- An idler wheel's outer bearing must be kept on its post; this cap does that.
- Datum: the post's end face, z = 0, with z pointing outward. The post is 20 mm in diameter with a 6.6 mm hole.
- The bearing's face lies at z = -0.3. Its inner ring reaches from 20 to 28.6 mm in diameter. Nothing may touch the shield outside that.
- An M6 cap screw, head 10 mm in diameter, clamps the cap to the post with about 5,000 N. The head seats at z = 6.
- The cap should centre itself on the screw.
- The bearing pushes outward only lightly, as the track wanders.
- It faces outward, into stones and wet grass.
- Yearly need: 1,200.

Two diameters do two jobs. A flange 24 mm across and 1.5 thick overlaps the bearing's inner ring but stays inside its 28.6 mm edge, so it can't rub on the shield. It lands on the post, 0.3 mm clear of the bearing, which stays free to turn.

From the flange an 11 mm boss rises to the screw head's seat at 6 mm. It is just wider than the 10 mm head, and carries the clamp straight down into the post. A full-width cap 6 mm thick would only add weight.

The bore is 6.2 mm, a close fit that centres the cap on the screw. With its chamfer it leaves 42 mm² under the head, so the pressure is 5,000 / 42 = about 120 MPa. Stainless 303 takes that uncoated, and stands up to stones and water. The cap is turned from bar, and its seat is faced in a second set-up.

CAD program (FreeCAD, mm):

```python
"""Idler cap."""

import FreeCAD as App
import Part
from FreeCAD import Vector

CLOSE = {3: 3.2, 4: 4.2, 5: 5.2, 6: 6.2}  # holes that centre their screw
EDGE = 0.3  # lead-in on turned pieces
IDLER_CAP_D = 24
IDLER_CAP_T = 1.5
IDLER_BOSS_D = 11
IDLER_CAP_H = 6
IDLER_CAP = (CLOSE[6], [(IDLER_CAP_D, IDLER_CAP_T), (IDLER_BOSS_D, IDLER_CAP_H - IDLER_CAP_T)])


def bush(bore, steps):
    cylinders = []
    z = 0
    for d, length in steps:
        cylinders.append(Part.makeCylinder(d / 2, length, Vector(0, 0, z)))
        z += length
    piece = cylinders[0].multiFuse(cylinders[1:]).removeSplitter()
    piece = piece.cut(Part.makeCylinder(bore / 2, z + 2, Vector(0, 0, -1)))
    ends = [
        e for e in piece.Edges
        if isinstance(e.Curve, Part.Circle)
        and min(abs(e.CenterOfMass.z), abs(e.CenterOfMass.z - z)) < 1e-4
    ]
    return piece.makeChamfer(EDGE, ends)


result = bush(*IDLER_CAP)
Part.show(result)
```
